In a vacuum gate valve a carriage slides a disc over its port, then lifts it onto the seat by separate ramps and rollers. This piece, fixed under the disc, keeps the disc on those rollers and pulls it back off the seat.

Datum: disc centre, z = 0 at the carriage's mid-thickness, valve shut.

- Disc: 304L, 1.5 kg, underside at z = 6.
- Carriage: 8 thick, with a window 12.1 wide from x = −35 to 22. Nothing may stand below it, even with the disc down.
- A Ø4 cross pin in the carriage sits at x = −7, z = 1.
- The disc drops 1.5 on a 6° slope as the carriage moves 14.3 toward +x; shut, allow 1.2 of overtravel the other way.
- A spring Ø5.6, 40 long when shut, pushes with 18 N from a seat at x = 58, on a line at z = 1.25.
- No lubricant; bake at 120 °C. 40 a year.

The pin must follow the ramps' path, so a slot with the same 6° slope does the work. It is 4.3 wide: the 0.3 of play leaves the sealing thrust to the rollers. It runs from 1.2 behind the shut position to the dropped one.

The block is 40 × 12, with corners of radius 4, and slides in the carriage's window. Its underside is at z = −2.5. When the disc drops 1.5, it comes level with the carriage's underside and no lower. The top reaches z = 7, so it enters the disc by 1 mm, which locates it for welding. With the disc down, only 0.5 is left between disc and carriage, and the window's sides run 0.05 from the block, so a common fillet weld would foul the carriage. I have it laser-welded without filler instead, in short stitches that stand at most 0.3 below the disc and so clear the carriage by 0.2.

The spring needs its end at x = 18. A blind seat there, Ø5.8 and 2 deep, keeps it from wandering. Nearly 9 mm of metal stays between seat and slot.

I mill it from 17-4PH, because a dry pin rubs in the slot. It is hardened at 480 °C after welding to the disc.

CAD program (build123d, mm):

```python
"""Gate cam."""

import math
from build123d import *

def tan(angle):
    return math.tan(math.radians(angle))


GATE_ROOM = 13
GATE_DISC_T = 7
GATE_LIFT, GATE_RAMP, GATE_OVERTRAVEL = 1.5, 6, 1.2  # 200 N on the carriage give the 1500 N that squeeze the disc's sealing ring by 25%
GATE_OVERRUN = GATE_LIFT / math.tan(math.radians(GATE_RAMP))
CARRIAGE_T = 8
CAM_L, CAM_W, CAM_R, CAM_TOP = 40, 12, 4, GATE_ROOM - GATE_DISC_T + 1
RAMP_PIN_D = 4
RAMP_PIN_X = -7
RAMP_PIN_Z = 1
RAMP_PIN_PLAY = 0.3
GATE_SPRING_D = 5.6
GATE_SPRING_X = CAM_L / 2 - 2
GATE_SPRING_Z = 1.25
CENTRE = ((0, 0),)
CUT = Mode.SUBTRACT


def sketch_plane(axis, level):
    """The sketch's coordinates are (y, z) along "x", (x, z) along "y" and (x, y) along "z"; axis may be a plane."""
    if isinstance(axis, Plane):
        return axis.offset(level), axis.z_dir
    return {"x": (Plane.YZ.offset(level), (1, 0, 0)), "y": (Plane.XZ.offset(-level), (0, 1, 0)), "z": (Plane.XY.offset(level), (0, 0, 1))}[axis]


def boss(d, start, end, at=CENTRE, axis="z", mode=Mode.ADD, bore=0):
    plane, way = sketch_plane(axis, start)
    with BuildSketch(plane) as sketch:
        with Locations(*at):
            Circle(d / 2)
            if bore:
                Circle(bore / 2, mode=CUT)
    extrude(sketch.sketch, amount=end - start, dir=way, mode=mode)


def holes(d, start, end, at=CENTRE, axis="z"):
    boss(d, start, end, at, axis, CUT)


def pad(w, h, start, end, at=CENTRE, axis="z", mode=Mode.ADD, r=0):
    plane, way = sketch_plane(axis, start)
    with BuildSketch(plane) as sketch:
        with Locations(*at):
            if r >= min(w, h) / 2:
                SlotOverall(max(w, h), min(w, h), rotation=90 * (h > w))
            elif r:
                RectangleRounded(w, h, r)
            else:
                Rectangle(w, h)
    extrude(sketch.sketch, amount=end - start, dir=way, mode=mode)


def slot(a, b, width, start, end, axis="z", mode=CUT):
    plane, way = sketch_plane(axis, start)
    with BuildSketch(plane) as sketch:
        SlotCenterPoint(((a[0] + b[0]) / 2, (a[1] + b[1]) / 2), b, width)
    extrude(sketch.sketch, amount=end - start, dir=way, mode=mode)


with BuildPart() as piece:
    pad(CAM_L, CAM_W, GATE_LIFT - CARRIAGE_T / 2, CAM_TOP, r=CAM_R)  # laser-stitched to the disc without filler, at most 0.3 proud
    slot(*[(RAMP_PIN_X + run, RAMP_PIN_Z + run * tan(GATE_RAMP)) for run in (-GATE_OVERTRAVEL, GATE_OVERRUN - RAMP_PIN_PLAY / 2)], RAMP_PIN_D + RAMP_PIN_PLAY, -CAM_W, CAM_W, "y")
    holes(GATE_SPRING_D + 0.2, GATE_SPRING_X, CAM_L, [(0, GATE_SPRING_Z)], "x")

result = piece.part
```
